This is the load floor of a platform cart that carries boxed meals, 300 kg spread over 722 × 1,062 mm. Three a year.

It lies on a welded frame of mild steel tube, 800 mm wide and 1,450 mm long. Datum: the frame's front edge and centre line. The tubes are 25 mm wide. The side rails run along both edges, and cross rails lie at 12.5, 175, 315, 710, 1,105, 1,245 and 1,437.5 mm. Two 30 mm square uprights come up through the floor at (±360, 40) mm. M8 screws go down through the side rails at x ±387.5 mm, at 135, 495 and 1,380 mm. Four brake cables and a lead pass through a grommet for a 24 mm hole at (-90, 41) mm.

The floor is joined to the frame for good, and must have no edge that cuts hands.

The widest clear span is 370 mm, on each side of the middle cross rail. The load presses with 2,943 N/(722 × 1,062 mm²) = 3.8 kPa. For a 1.52 mm sheet held at both rails that gives about 114 MPa and 3 mm of sag, which boxes don't mind. So a flat sheet of S235 is enough, without ribs or folds, and it welds to the frame.

It is laser-cut to 796 × 1,446 mm, 2 mm inside the frame all round. The sheet then ends about where the tubes' rounded corners begin, which leaves a place for the weld and no overhanging edge. Its corners are rounded to 5 mm.

The uprights get 31 mm square openings, 0.5 mm clear on each side. The six screw holes are 9 mm, and the cables' hole is 24 mm for its grommet. All are cut in the same pass as the outline.

The laser leaves its edges square and sharp, and they could cut hands. So before the sheet is welded on, all of them are deburred and broken by 0.3 mm on both faces, round the outline and in the openings.

CAD program (CadQuery, mm):

```python
"""Cart deck."""

import cadquery as cq

T15 = 1.52
CLEAR = {3: 3.4, 3.5: 4, 4: 4.5, 4.2: 4.8, 4.8: 5.5, 5: 5.5, 6: 6.6, 8: 9}  # clearance holes
CART_X = 400
CART_Y = (525, 1975)
CART_RAIL = (25, 50)
UPRIGHT = 30
UPRIGHT_X, UPRIGHT_Y = CART_X - CART_RAIL[0] - UPRIGHT / 2, CART_Y[0] + CART_RAIL[0] + UPRIGHT / 2  # in the frame's front corners
HANGER_Y = (660, 1020, 1905)
DECK_PORT = (-90, 566)
SIDES = (1, -1)

CART_L = CART_Y[1] - CART_Y[0]

uprights = (
    cq.Workplane("XY")
    .pushPoints([(s * UPRIGHT_X, UPRIGHT_Y - CART_Y[0]) for s in SIDES])
    .rect(UPRIGHT + 1, UPRIGHT + 1)
    .extrude(T15)
    .edges("|Z")
    .fillet(2)
)

result = (
    cq.Workplane("XY")
    .center(0, CART_L / 2)
    .rect(2 * (CART_X - 2), CART_L - 4)
    .extrude(T15)
    .edges("|Z")
    .fillet(5)
    .faces(">Z")
    .workplane(origin=(0, 0, T15))
    .pushPoints([(s * (CART_X - CART_RAIL[0] / 2), y - CART_Y[0]) for s in SIDES for y in HANGER_Y])
    .hole(CLEAR[8])
    .cut(uprights)
    .faces(">Z")
    .workplane(origin=(0, 0, T15))
    .pushPoints([(DECK_PORT[0], DECK_PORT[1] - CART_Y[0])])
    .hole(24)
    .faces("|Z")
    .edges()
    .chamfer(0.3)  # deburred before welding, so that no edge cuts hands
)
```
